Each end of a welding fixture's rail must be closed against spatter and knocks. The rail is a steel box section, 100 wide and 120 high with 10 mm walls and 12 mm outer corner radii, cut so that 9.53 mm remain for the part at each end within the rail's full length. A row of 25 mm holes runs along the rail at mid-height, and the part continues it with one on the centre line. Nothing may stand out past the rail's faces, because plates lie on top of it. Four are used in each fixture, or 400 a year.

No working load reaches this piece, so its joint to the rail sets its shape. The outline is 98 × 118 mm, 1 mm inside the rail's faces all round, with 11 mm corners that stay parallel to the rail's. A slightly misplaced cap then still doesn't stand proud under the plates, and the weld bead has a small step to lie in. The step is only 1 mm deep, though, and a usual bead of about 3 mm stands out of it. Along the rail's top, where the plates lie across the seam, the bead must be ground flush before painting; no load hangs on what is taken off.

At 9.53 mm the S235 plate is close to the rail's 10 mm wall. Both sides of the seam heat alike, and the end takes knocks as well as the rail does. The 25 mm hole sits in the middle, at the height of the rail's own row.

Outline and hole are laser-cut in one go, with no further machining. The cap has no top or bottom, so it can't be welded on the wrong way round. It is painted together with the rail.

The model, in CadQuery:

```python
"""Rail cap."""

import cadquery as cq

RAIL = (100, 120)
RAIL_CAP = 9.53
RAIL_HOLE = 25

result = (
    cq.Workplane("XY", origin=(0, RAIL[1] / 2, 0))
    .rect(RAIL[0] - 2, RAIL[1] - 2)
    .extrude(RAIL_CAP)
    .edges("|Z")
    .fillet(11)
    .cut(cq.Workplane("XY", origin=(0, RAIL[1] / 2, 0)).circle(RAIL_HOLE / 2).extrude(RAIL_CAP))
)
```
